- Needed: the seal between the hinged cover and the body of an outdoor switch, IP67, -30 to +70 °C.
- Datum: the edge of the body's chamber opening, 33.2 x 25.8 mm with R1.5 corners.
- A flat-topped lip 1 mm wide stands round the opening, from its edge outward.
- With the cover shut, its flat ceiling lies 1.65 mm above the lip's top.
- The cover's groove runs from 1.3 mm outside the opening's edge to 2.1 mm inside it.
- The cover is held down only at its two ends, by a hinge and one small screw, so the seal must yield easily.
- It must stay in the cover when that hangs open, and survive repeated opening.
- 100,000 a year.

A cover held at its ends would bow over a solid rubber ring, so I choose closed-cell nitrile sponge with an adhesive back. The adhesive keeps it in the groove when the cover hangs open.

Sponge wants 25 to 40 percent of squeeze. A 2.5 mm sheet pressed to 1.65 mm gives 34 percent.

The ring is 3.1 mm wide, 35.6 x 28.2 mm outside and 29.4 x 22 mm inside. That leaves 0.1 mm to the groove's outer wall and 0.2 mm to its inner one, so it drops in without buckling. It covers the whole lip, with 0.2 mm over on the outside.

With one thickness and a plain outline, it is cut from sheet by a single stroke of a steel-rule die, and needs no rubber mould.

The part in FreeCAD (millimetres):

```python
"""Gasket. The origin lies on the chamber opening's centre line, 7.3 mm outside its hinge end; z rises from the face that meets the lip to the glued one."""

import FreeCAD as App
import Part
from FreeCAD import Vector

PLAY = 0.2
CHAMBER_X = (7.3, 40.5)
CHAMBER_W = 25.8
CORNER_R = 1.5
GROOVE_OUT = 1.3
GASKET_W = 3.1
GASKET_T = 2.5
GASKET_IN = GROOVE_OUT - PLAY / 2 - GASKET_W


def chamber(grow=0):
    """A slab as thick as the gasket, with the outline of the chamber opening grown all round."""
    slab = Part.makeBox(
        CHAMBER_X[1] - CHAMBER_X[0] + 2 * grow,
        CHAMBER_W + 2 * grow,
        GASKET_T,
        Vector(CHAMBER_X[0] - grow, -CHAMBER_W / 2 - grow, 0),
    )
    corners = [e for e in slab.Edges if e.BoundBox.ZLength > GASKET_T / 2]
    return slab.makeFillet(max(CORNER_R + grow, 1), corners)


gasket = chamber(GASKET_IN + GASKET_W).cut(chamber(GASKET_IN))

result = gasket
Part.show(result)
```
